At the right rear corner of a driverless field tractor, a post carries the solar roof and an emergency stop. Its leads must be hidden.

Datum: the post's foot centre, on top of the floor rail.
1. The rail is 40 mm wide mild steel tube, as is the roof rail. The roof rail's underside passes 184 mm behind and 945 mm above the datum, rising 5 degrees rearward.
2. A side panel lies against the plane 20 mm outboard, held by M5 screws 136 and 276 mm up, on the post's centreline.
3. The stop's case, 40 mm wide, sits on the back, 732 mm up. It has two M5 screws 72 mm apart along the post and a 10 mm cable spigot between them.
4. Three leads, up to 5 mm thick, arrive from the front, 50 mm up. Two leave inboard, just under the roof.
5. A person may push the head with 250 N in any direction.
6. It stands in rain. Ten a year.

The foot and head positions make the post lean back 11 degrees. A 40 × 40 × 2 tube in S235 matches both rails in width, gives the panel and the stop flat faces, and hides the leads inside.

The weakest section is at the lower cable hole. A 250 N push fore and aft, about 0.92 m above it, gives 230 Nm and about 100 MPa. A diagonal push gives about 120 MPa at a front corner of the tube; S235 yields at 235 MPa.

The tube is sawn level at the foot and along the roof's slope at the head, 962 mm long on its axis, then welded to both rails. All holes are drilled in a jig before welding:
- two of 22 mm, for the leads' grommets
- four of 7 mm, for M5 rivet nuts, because a 2 mm wall is too thin for a useful M5 thread
- one of 10.5 mm, for the stop's spigot
- one of 4 mm in the back near the foot, which vents the weld and drains water.

The model, in OpenSCAD:

```openscad
/*
Right rear post, mirrored from the left one.

Places below are the tractor's: x to its left, y rearward from its nose, z up from the ground.
The result has its origin at the foot's centre, z up the leaning post's axis, x to its back and y outboard.
*/

$fn = 96;
eps = 1;

RAIL_NUT = [7, 11.5];  // flush M5 rivet nut: hole and length
VENT = 4;
POST = 40;
RAIL_HEIGHT = 60;
SQUARE = [POST, POST, 2, 4];  // EN 10219 hollow sections: depth, width, wall, corner radius
FRAME_BOTTOM = 204;
FRAME_TOP = FRAME_BOTTOM + RAIL_HEIGHT;
REAR_RAKE = 11;
ROOF_PITCH = 5;
REAR_FOOT = [1500, FRAME_TOP];  // y, z
ROOF = [235, 1122];  // y, z of the module's underside, at its front edge
ROOF_NORMAL = [-sin(ROOF_PITCH), cos(ROOF_PITCH)];
HEAD_SLOPE = REAR_RAKE + ROOF_PITCH;  // of the head's cut, across the post
LENGTH = ((ROOF - REAR_FOOT) * ROOF_NORMAL - POST) / cos(HEAD_SLOPE);
GROMMET_HOLE = 22;
POST_INLET_Z = 310;
POST_OUTLET = 45;
STOP_Z = 1000;
CASE_SCREW_SPAN = 72;
SPIGOT = [10, 4];
POST_SPOTS = [400, 540];  // heights above the ground

// The ways into the post, as turns of the z axis
FROM_BACK = [0, -90, 0];
FROM_FRONT = [0, 90, 0];
FROM_OUTBOARD = [90, 0, 0];
FROM_INBOARD = [-90, 0, 0];


// How far up the post's axis a height above the ground lies.
function along(z) = (z - FRAME_TOP) / cos(REAR_RAKE);


module rounded_rectangle(depth, width, corner) {
    offset(r = corner)
        square([depth - 2 * corner, width - 2 * corner], center = true);
}


// A hole through one wall, at this place up the axis.
module drill(z, way, d, depth) {
    translate([0, 0, z])
        rotate(way)
            translate([0, 0, -POST / 2 - eps])
                cylinder(d = d, h = depth + 2 * eps);
}


module section() {
    depth = SQUARE[0];
    width = SQUARE[1];
    wall = SQUARE[2];
    corner = SQUARE[3];
    difference() {
        rounded_rectangle(depth, width, corner);
        rounded_rectangle(depth - 2 * wall, width - 2 * wall, corner - wall);
    }
}


// The post's side view between its end cuts, wider than the post.
module between_cuts() {
    foot = POST * tan(REAR_RAKE);
    head = POST * tan(HEAD_SLOPE);
    rotate([90, 0, 0])
        linear_extrude(2 * POST, center = true)
            polygon([
                [-POST, -foot],
                [POST, foot],
                [POST, LENGTH + head],
                [-POST, LENGTH - head]
            ]);
}


module sawn() {
    intersection() {
        translate([0, 0, -2 * POST])
            linear_extrude(LENGTH + 4 * POST)
                section();
        between_cuts();
    }
}


difference() {
    sawn();

    // Holes for the rivet nuts
    for (z = POST_SPOTS)
        drill(along(z), FROM_OUTBOARD, RAIL_NUT[0], 8);
    for (side = [1, -1])
        drill(along(STOP_Z) + side * CASE_SCREW_SPAN / 2, FROM_BACK, RAIL_NUT[0], 8);

    drill(along(STOP_Z), FROM_BACK, SPIGOT[0] + 0.5, 8);
    drill(along(POST_INLET_Z), FROM_FRONT, GROMMET_HOLE, 10);
    drill(LENGTH - POST_OUTLET, FROM_INBOARD, GROMMET_HOLE, 10);
    drill(12, FROM_BACK, VENT, 5);
}
```
